Cabinet doors on a travelling machine turn on a shoulder screw at top and bottom, and each screw needs a firm seat inside the thin cabinet. The pivot's axis is 11 mm behind the cabinet's front face, whose sheet is 2 mm thick. The door's folded edge lies 25.5 mm from the cabinet's inner top or bottom, and the door must turn freely there. The screw has an M5 thread 9 mm long and a shoulder 6 mm across and 2.5 mm long. The heaviest door weighs 6 kg with its centre 0.33 m from the axis, so an open door pulls sideways with about 35 N at each pivot. Three doors use six seats a machine, 360 a year.

A 2 mm sheet holds too little thread and sits 25.5 mm from the door, so the seat has to be a spacer and a nut together. Bright drawn flat bar of 25 × 12 mm in S235, sawn to 40 mm, does both; hot-rolled bar can be 0.75 mm over its width. Standing 25 mm high, it leaves 0.5 mm to the door's edge. At the bottom the door's weight of 59 N would close this gap, and the door would rub on the block. A bought shim ring DIN 988, 6 × 12 × 0.5 mm, therefore goes on the lower screw's shoulder, between block and door, and carries the door. Ring and door sheet, 0.5 and 1.5 mm, take 2 mm of the 2.5 mm shoulder, so the door keeps 0.5 mm of play under the screw's head and turns freely. That makes three rings a machine, 180 a year.

The 12 mm lies front to back. Centred on the pivot's axis, the block starts 5 mm behind the front face and so stays 3 mm clear of the front sheet. The 40 mm runs along the cabinet and gives the weld its length.

The M5 thread is 12 mm deep for a 9 mm screw, with a core hole 16 mm deep, so it stays closed at the welded side. There is no left or right version: the same block is turned over for top and bottom.

CAD program (CadQuery, mm):

```python
"""Pivot block, about its middle: x runs from the welded side to the tapped face at the door, y front to back, z along the cabinet."""

import cadquery as cq

PIVOT_BLOCK = (25, 12, 40)  # high, deep, long
PIVOT_TAP = (5, 12)  # on the lower block a shim ring 6 x 12 x 0.5 lies round it and carries the door

d, depth = PIVOT_TAP

result = (
    cq.Workplane("XY")
    .box(*PIVOT_BLOCK)
    .faces(">X").workplane(origin=(0, 0, 0)).hole(d, depth)
    .faces(">X").workplane(origin=(0, 0, 0)).hole(4.2, depth + 4)
)
```
